- Roof and sides of the enclosure round a grinding wheel. It holds in spray and 1.5 g segments that may fly off at 63 m/s. Flat walls close it 305 mm before and 176 mm behind the spindle.
- Datum: the spindle's axis and the raised wheel's face.
- The spindle's 200 mm body starts 82 mm up, its wider holder 235 mm up. Both move 5 mm up and 130 mm down. A wiper on four M4 screws, on a 232 mm circle, seals the body.
- Pan: 687 mm inside, rim 136 mm below; two M5 screws a side, 182 mm below.
- Each side: a hatch for a 300 × 164 mm opening, centred 10 mm forward and 25 mm down, on six screws.
- On the roof: a shutter cylinder (55 N) 282 mm forward, its 58 × 16 mm yoke passing through; an 8 mm water tube; two M20 glands.
- 40 a year.

Fully raised, the spindle's body starts 87 mm above the datum, and it must not leave the wiper. Fully lowered, the holder comes down to 105 mm. I put the roof at 90 mm, which leaves 15 mm for the wiper and its screws.

Roof and sides are one sheet with two bends, so no seam lies between them. It is 2 mm 304, laser-cut, folded and passivated. A loose segment carries ½ × 0.0015 × 63² = 3 J, which I expect this sheet to stop.

The sides stand inside the pan's walls and reach 64 mm below its rim, so water running down them ends in the pan. They measure 686 mm over the outside. At 687 mm, just what the pan has inside, a fold that comes out slightly wide would keep the chamber from going in; 686 mm leaves 0.5 mm a side, which the M5 screws draw shut. The two flat walls are welded across this sheet's ends and reach into the pan as well, so I ask their designer to make them 686 mm wide too. The spindle's hole is 208 mm, 4 mm clear all round, and the yoke's opening is 62 × 20 mm. Screws for pan, wiper and cylinder go into clinch nuts, since the inside is hard to reach. The water tube's hole is drilled to 8 mm for a close weld.

The part in FreeCAD (millimetres):

```python
"""Chamber. Roof and both sides. Origin: on top, on the spindle's axis."""

import math
import FreeCAD as App
import Part
from FreeCAD import Vector


def both(u, *vs):
    """A pattern that is symmetric about the middle: -u and +u at each v."""
    return [(side * u, v) for v in vs for side in (-1, 1)]


def corners(u, v):
    return both(u, -v, v)


def polar(r, angle):
    return r * math.cos(math.radians(angle)), r * math.sin(math.radians(angle))


def circle(d, n, start=0):
    return [polar(d / 2, start + 360 * k / n) for k in range(n)]


def around(centres, pattern):
    return [(a + u, b + v) for a, b in centres for u, v in pattern]


SHEET, HEAVY_SHEET = 1.5, 2
PAN_W = 690
CHAMBER_Y = (545, 1026)
CHAMBER_Z = 800
CHAMBER_TOP = 1090
PAN_PLAY = 0.5  # on each side, so that the folded chamber goes into the pan
CHAMBER_W, CHAMBER_SCREWS = PAN_W - 2 * (SHEET + PAN_PLAY), [(600, 818), (970, 818)]
HATCH_MIDDLE = (840, 975)
HATCH = (300, 164)
HATCH_SCREWS = corners(162, 92) + [(0, -92), (0, 92)]
HATCH_POST = (7.1, 4)
CYLINDER_Y = 568
CYLINDER_SCREWS = both(43, 0)
YOKE_WAY = (62, 20)
WIPER_SCREWS = circle(232, 4, 45)
NOZZLE = (50, 660)
NOZZLE_D = 8
GAUGE_POST = (-245, 702)
SPINDLE_Y = 850
BODY_D = 200
GLAND_HOLE = 20.3
CHAMBER_GLANDS = [(x, GAUGE_POST[1]) for x in (-222, -262)]  # gauge cables, gauge hoses
CLINCH = {4: (5.4, 7.9), 5: (6.4, 8.7)}  # self-clinching nuts: hole and body
MIDDLE = [(0, 0)]
ALONG = {"X": Vector(1, 0, 0), "Y": Vector(0, 1, 0), "Z": Vector(0, 0, 1)}
OVER = 1  # the cutting tools stand out of the sheet by this much


def edges_along(shape, axis):
    return [e for e in shape.Edges if e.tangentAt(e.FirstParameter).cross(ALONG[axis]).Length < 1e-6]


def point(u, v, w, axis):
    """The point (u, v) of a pattern, at w along the axis X or Z."""
    return Vector(w, u, v) if axis == "X" else Vector(u, v, w)


def pocket(size, a, b, at=MIDDLE, axis="Z", r=0):
    """Tools for rectangles of one size, with corner radius r."""
    tools = []
    for u, v in at:
        sides = point(size[0], size[1], b - a + 2 * OVER, axis)
        corner = point(u - size[0] / 2, v - size[1] / 2, a - OVER, axis)
        tool = Part.makeBox(sides.x, sides.y, sides.z, corner)
        tools.append(tool.makeFillet(r, edges_along(tool, axis)) if r else tool)
    return tools


def hole(d, a, b, at=MIDDLE, axis="Z"):
    return [Part.makeCylinder(d / 2, b - a + 2 * OVER, point(u, v, a - OVER, axis), ALONG[axis]) for u, v in at]


def arched(x, y, bottom, top, r):
    """A block from -x to x whose two upper edges along Y have the radius r."""
    block = Part.makeBox(2 * x, y[1] - y[0], top - bottom, Vector(-x, y[0], bottom))
    return block.makeFillet(r, [e for e in edges_along(block, "Y") if e.CenterOfMass.z > top - 0.01])


x, bottom, side = CHAMBER_W / 2, CHAMBER_Z - CHAMBER_TOP, [(-SPINDLE_Y, -CHAMBER_TOP)]
hatch = around(side, [HATCH_MIDDLE])
y = [v - SPINDLE_Y for v in CHAMBER_Y]

# The folded sheet: each bend has the inside radius HEAVY_SHEET
outside = arched(x, y, bottom, 0, 2 * HEAVY_SHEET)
inside = arched(x - HEAVY_SHEET, (y[0] - OVER, y[1] + OVER), bottom - OVER, -HEAVY_SHEET, HEAVY_SHEET)
part = outside.cut(inside)

tools = hole(BODY_D + 8, -HEAVY_SHEET, 0)
tools += hole(CLINCH[4][0], -HEAVY_SHEET, 0, WIPER_SCREWS + around([(0, CYLINDER_Y - SPINDLE_Y)], CYLINDER_SCREWS))
tools += pocket(YOKE_WAY, -HEAVY_SHEET, 0, [(0, CYLINDER_Y - SPINDLE_Y)], r=3)
tools += hole(NOZZLE_D, -HEAVY_SHEET, 0, [(NOZZLE[0], NOZZLE[1] - SPINDLE_Y)])
tools += hole(GLAND_HOLE, -HEAVY_SHEET, 0, around([(0, -SPINDLE_Y)], CHAMBER_GLANDS))
tools += pocket(HATCH, -x, x, hatch, "X", r=15)
tools += hole(HATCH_POST[0], -x, x, around(hatch, HATCH_SCREWS), "X")
tools += hole(CLINCH[5][0], -x, x, around(side, CHAMBER_SCREWS), "X")

result = part.cut(tools).removeSplitter()
Part.show(result)
```
